- Spreads the thrust of a boom's folding cylinder from two lugs into a thin-walled box beam.
- Datum: the cylinder's foot pin, 125 mm below the beam's underside; distances run along the beam.
- Beam: 240 wide, 8 mm walls, outside corner radii of 26.
- Lugs: two 25 mm plates, 100 apart inside, hanging from this part. Their feet run from 110 mm on the elbow side of the pin to 330 mm on the tip side.
- Load: 431 kN along the beam, toward the tip, at the pin; repeated all shift.
- Outdoors, splashed with concrete.
- 60 a year.

The lugs stand about 54 mm inside the beam's webs, so on their own they would push on the bare flange. With 25 mm of plate between, the pin is 100 mm below the lugs' feet. The thrust then tips them with 431 x 0.1 = 43 kNm, roughly 147 kN up at one end of the 440 mm feet and down at the other. Bending between lug and web comes to about 170 MPa in 25 mm of S355. In the 8 mm flange alone it would be near 1,700.

The plate is 520 long, 40 mm more than the lugs' feet at each end, so the load doesn't leave the lugs and the plate at the same line. It is 230 wide. Its long edges end under the beam's rounded corners, where a weld fills the groove right beneath the webs.

The corners have 20 mm radii so that the weld runs round them without a stop. It is a plain laser-cut blank.

The part in OpenSCAD (millimetres):

```openscad
// Lug plate. x = 0 is over the pin's axis, and +x points to the elbow; z = 0 is the plate's underside, 100 above the pin.

$fn = 96;

outer_width = 240;
root_t = 25;

x0 = -370;
x1 = 150;
width = outer_width - 10;
corner_r = 20;
thickness = root_t;

module oblong(x0, x1, width, r) {
    translate([x0, -width / 2])
        offset(r = r)
            offset(delta = -r)
                square([x1 - x0, width]);
}

linear_extrude(height = thickness)
    oblong(x0, x1, width, corner_r);
```
